Three rollers, reaching 16.45 mm from the shaft's axis, squeeze a silicone tube of 4.8 mm outside and 1.6 mm bore round half a turn, and the part wanted is the removable track behind that tube. With y pointing from the axis to the hose ports, the pump's floor and cover lie 15 mm apart; the floor has channels 3 mm deep from x 20.8 to 25 on both sides, whose outer rails end squarely at y 12, and the port wall starts at y 19. The tube must close to 0.8 of its two walls and pushes the track toward -y with 25 N; lab staff slide the track off that way with bare fingers, pinching its sides at y 13 with no more than 10 N, dilute bleach may drip on it, and 800 are needed a year.

Two walls of 1.6 mm closed to 0.8 leave about 2.55 mm, so the track's radius is 16.45 + 2.55 = 19 mm. The piece must also spring, and so it is milled from acetal, 14.6 mm thick, with 0.2 mm of play to floor and cover. Bleach attacks acetal in time, so drips have to be wiped off.

Slots 4.2 mm wide part two arms, 2 mm thick, from the track, so pinching them doesn't bend the track. A 10 N pinch acts 22 mm from an arm's root: 10 × 22 / (14.6 × 2² / 6) = 23 MPa, which acetal bears again and again.

Under each arm a lug reaches 0.8 mm behind the rail's end. Its face is square, so the tube's push can't cam it loose: 25 / (2 × 0.8 × 2.6) = 6 MPa. Its front is slanted and presses the arm in as the clip is pushed home. Two tongues, 41.8 apart, straddle the 41.6 between the channels and centre the track within 0.1 mm. Shallow grooves mark where to pinch.

The part in build123d (millimetres):

```python
"""Pump clip. The rollers' track. Square lugs take their push of 25 N; pinching the two arms lets it go."""

from build123d import *

PUMP_BASE = 12
PUMP_TOP = 27
PORT_WALL = (19, 26)
PORT_HALF = 27
RAIL, RAIL_END, CHANNEL, CATCH = 25, 12, (4.2, 3), 0.8  # the clip runs in two channels and catches behind their rails
TRACK = 19
CLIP_T = PUMP_TOP - PUMP_BASE - 0.4
Z = Vector(0, 0, 1)
CUT = Mode.SUBTRACT


def grid(centre, dx, dy=0):
    """Two or four points about a centre."""
    return [(centre[0] + x, centre[1] + y) for x in sorted({-dx / 2, dx / 2}) for y in sorted({-dy / 2, dy / 2})]


def pump_outline(half, end=PORT_WALL[1]):
    return [(-11, -25), (11, -25), (half, -14), (half, end), (-half, end), (-half, -14)]


inner = RAIL - 2
side = [(TRACK, 0), (TRACK, 1), (RAIL, 1), (RAIL, RAIL_END - 4), (inner, RAIL_END), (inner, PORT_WALL[0])]
with BuildPart() as clip:
    with BuildSketch():
        Polygon(pump_outline(PORT_HALF, PORT_WALL[0] - 0.3), align=None)
        Circle(TRACK, mode=CUT)
        Polygon(side + [(-x, y) for x, y in reversed(side)], align=None, mode=CUT)
        with Locations(grid((0, -3), 2 * RAIL - CHANNEL[0])):
            SlotOverall(16, CHANNEL[0], rotation=90, mode=CUT)
        with Locations((0, RAIL_END + 1)), GridLocations(2 * (PORT_HALF + 1.7), 3, 2, 3):  # grip marks
            Circle(2.1, mode=CUT)
    extrude(amount=CLIP_T)
    with BuildSketch():
        Polygon((inner, RAIL_END), (RAIL + CATCH, RAIL_END), (RAIL + CATCH, RAIL_END + 1), (inner + 0.4, RAIL_END + 6.5), (inner, RAIL_END + 6.5), align=None)
        with Locations((RAIL - CHANNEL[0] + 0.1, -13.4)):  # tongues keep the track centred
            RectangleRounded(3, 4, 1.4, align=(Align.MIN, Align.CENTER))
        mirror(about=Plane.YZ)
    extrude(amount=CHANNEL[1] - 0.2, dir=-Z)

result = clip.part
```
